We need a seal between the plastic body of a spraying drone and its canopy, to keep spray drift and dust out of the electronics bay.

It lies on the body's flat rim. From the body's centre, take a ten-sided outline with corners at (±149.5, ±50.9), (±75, ±125.4) and (−11, ±112) mm. The rim's outer edge runs 4.1 mm inside this outline, and the rim is 3 mm wide. Its corners have radii of 4.5 mm outside and 1.5 mm inside.

The canopy presses with a rib 1.4 mm wide over the middle of the rim. When its eight small screws are tight, the rib's edge stands 2 mm above the rim. The canopy comes off for service, and the seal must stay on the body. We build 3,000 drones a year, with one seal each.

The closed gap is 2 mm, so the seal has to be thicker than that and soft enough for eight small screws. I use closed-cell EPDM foam, 3 mm thick. The rib squeezes it by 1 mm, a third of its height, and closed cells don't soak up spray.

The foam has an adhesive back, so that it stays on the body when the canopy is lifted. It is as wide as the rim, 3 mm. A wider strip would hang over the edge, and a narrower one would give the adhesive less hold and the rib less room for error: the rib is 1.4 mm wide and has 0.8 mm of foam on each side.

The plan follows the rim, with the same corner radii of 4.5 and 1.5 mm. A steel-rule die cuts the foam from sheet. The section is a plain rectangle, because the rib already concentrates the pressure.

CAD program (CadQuery, mm):

```python
"""Canopy gasket."""

import cadquery as cq
from math import hypot

NOSE, ARM_FACE, SHOULDER, WAIST = 149.5, 141.7, 75, (-11, 112)  # the ten-sided outline, 4.1 outside the rim's outer edge
GASKET_T = 3
GASKET_CORNER = 1.5
BODY_INSET = 4.1
BODY_WALL = 3
GASKET_INSET, GASKET_WIDTH = BODY_INSET, BODY_WALL


def outline(inset):
    """The ten-sided plan of body and canopy."""
    diagonal = ARM_FACE * 2 ** 0.5
    half = [(NOSE, diagonal - NOSE), (SHOULDER, diagonal - SHOULDER), WAIST, (-SHOULDER, diagonal - SHOULDER), (-NOSE, diagonal - NOSE)]
    corners = half + [(x, -y) for x, y in reversed(half)]
    lines = []
    for (x0, y0), (x1, y1) in zip(corners, corners[1:] + corners[:1]):
        length = hypot(x1 - x0, y1 - y0)
        nx, ny = (y1 - y0) / length, (x0 - x1) / length
        lines.append((nx, ny, nx * x0 + ny * y0 - inset))
    return [((c * e - b * f) / (a * e - b * d), (a * f - c * d) / (a * e - b * d)) for (a, b, c), (d, e, f) in zip(lines[-1:] + lines, lines)]


def plate(inset, corner):
    return cq.Workplane("XY").polyline(outline(inset)).close().extrude(GASKET_T).edges("|Z").fillet(corner)


# Self-adhesive closed-cell EPDM foam on the body's rim, drawn before it is squeezed by a third
result = plate(GASKET_INSET, GASKET_CORNER + GASKET_WIDTH).cut(plate(GASKET_INSET + GASKET_WIDTH, GASKET_CORNER))
```
